Three of these wheels carry the torque of a servo gear from an 18-tooth sun to a fixed 72-tooth ring, both module 1, 20 degrees and 30 mm wide, on a centre distance of 22.5 mm. Each runs at up to 2,400 rpm on a 14 mm pin, on two needle cages 14 by 18, 15 and 13 mm wide, between two hardened washers 14 by 20 by 1 in a carrier window 30.2 mm long; 0.2 mm of end play is wanted. Each mesh passes 2.2 kN at peak, both ways, in oil; sun and ring teeth are thinned by 0.012 and 0.014 mm, the needles have 0.005 mm of play, and the carrier may have 6 arcmin of backlash; 7,500 are needed a year.

The centre distance leaves 2 × 22.5 − 18 = 27 teeth. Six arcmin on a 22.5 mm orbit is 0.039 mm. After the needle play and the thinning of sun and ring, each planet tooth may lose about 0.021 mm, and I take 0.018.

The needles run straight in the bore, so it must be hard: 16MnCr5, hobbed with stock on the flanks and case-hardened. The bore is then ground to 18.005, with the wheel held by its pitch circle, and the flanks are ground last, from the bore, so that teeth and bore share one centre. Flanks left as hardened stray by 0.01 mm and more, and the backlash leaves only 0.003. A separate race would not fit, since the tooth roots lie at 24.5 mm and leave only 3.2 mm of rim.

Each washer sits 0.5 mm deep in a 20.2 mm recess. That guides it and lets the wheel be 29 mm wide instead of 28. The nominal tooth stress is 2,220 / 29 = 77 MPa, with about four times that at a rounded root. Sharp corners would make it far higher, so the roots are rounded by 0.3 mm. The hob's tips have that round, and stand out by the grinding stock, so that grinding the flanks leaves no notch at the root. The tooth ends are chamfered 0.4.

The part in FreeCAD (millimetres):

```python
"""Planet."""

import math
import FreeCAD as App
import Part
from FreeCAD import Vector


def polar(r, angle):
    return Vector(r * math.cos(math.radians(angle)), r * math.sin(math.radians(angle)), 0)


MODULE = 1
PLANET_TEETH = 27
PLANET_THINNING = 0.018
PLANET_FILLET = 0.3 * MODULE  # at the roots of the teeth, from the hob's rounded tips
THRUST_D = 20
THRUST_SUNK = 0.5
PLANET_BORE = 18.005
CAGES = (15, 13)
PLANET_W, PLANET_TIP, RECESS_R = sum(CAGES) + 2 * THRUST_SUNK, MODULE * (PLANET_TEETH + 2) / 2, THRUST_D / 2 + 0.1
PLANET_OUTSIDE = [(PLANET_TIP - 0.4, 0), (PLANET_TIP, 0.4), (PLANET_TIP, PLANET_W - 0.4), (PLANET_TIP - 0.4, PLANET_W)]
PLANET_MOUTH = [(RECESS_R + 0.1, 0), (RECESS_R, 0.1), (RECESS_R, THRUST_SUNK), (PLANET_BORE / 2 + 0.2, THRUST_SUNK), (PLANET_BORE / 2, THRUST_SUNK + 0.2)]


def turn(points):
    # drawn on -x, where the seam falls in a gap between two teeth
    profile = [Vector(-r, 0, z) for r, z in points]
    face = Part.Face(Part.makePolygon(profile + profile[:1]))
    return face.revolve(Vector(0, 0, 0), Vector(0, 0, 1), 360)


def to_radius(points, r):
    """Closes a turned outline against the radius r."""
    return [(r, points[0][1]), *points, (r, points[-1][1])]


def flank(module, teeth, thinning, r0, r1, count=6):
    """Points (radius, angle from the tooth's middle) on a 20 degree involute from r0 out to r1."""
    pitch = module * teeth / 2
    base = pitch * math.cos(math.radians(20))
    unrolled = lambda r: math.sqrt(max((r / base) ** 2 - 1, 0))
    half = lambda t: math.degrees((math.pi * module / 2 - thinning) / 2 / pitch + unrolled(pitch) - math.atan(unrolled(pitch)) - t + math.atan(t))
    t0, t1 = max(unrolled(r0), 0.06), unrolled(r1)
    return [(base * math.hypot(1, t), half(t)) for t in (t0 + (t1 - t0) * k / (count - 1) for k in range(count))]


def spline(points):
    curve = Part.BSplineCurve()
    curve.interpolate(points)
    return curve.toShape()


def toothed(module, teeth, thinning, addendum=1.0, dedendum=1.25):
    """A gear's outline with a tooth on +x."""
    root, tip, step = module * (teeth / 2 - dedendum), module * (teeth / 2 + addendum), 360 / teeth
    side = flank(module, teeth, thinning, root, tip)
    foot = side[0][1]
    edges = []
    for a in (k * step for k in range(teeth)):
        rising = [polar(r, a - half) for r, half in side]
        falling = [polar(r, a + half) for r, half in reversed(side)]
        edges += [
            Part.makeLine(polar(root, a - foot), rising[0]),
            spline(rising),
            Part.Arc(rising[-1], polar(tip, a), falling[0]).toShape(),
            spline(falling),
            Part.makeLine(falling[-1], polar(root, a + foot)),
            Part.Arc(polar(root, a + foot), polar(root, a + step / 2), polar(root, a + step - foot)).toShape(),
        ]
    return Part.Face(Part.Wire(edges))


def planet_teeth():
    """The planet's toothed outline over its whole width, rounded at the roots of its teeth."""
    gear = toothed(MODULE, PLANET_TEETH, PLANET_THINNING, addendum=1.05).extrude(Vector(0, 0, PLANET_W))
    root = MODULE * (PLANET_TEETH / 2 - 1.25)
    corners = [
        e for e in gear.Edges
        if e.Length > PLANET_W - 0.01
        and abs(math.hypot(e.CenterOfMass.x, e.CenterOfMass.y) - root) < 0.01
    ]
    return gear.makeFillet(PLANET_FILLET, corners)


planet = turn(to_radius(PLANET_OUTSIDE, 0)).common(planet_teeth())
bore = turn(to_radius(PLANET_MOUTH + [(r, PLANET_W - z) for r, z in PLANET_MOUTH[::-1]], 0))

result = planet.cut(bore)
Part.show(result)
```
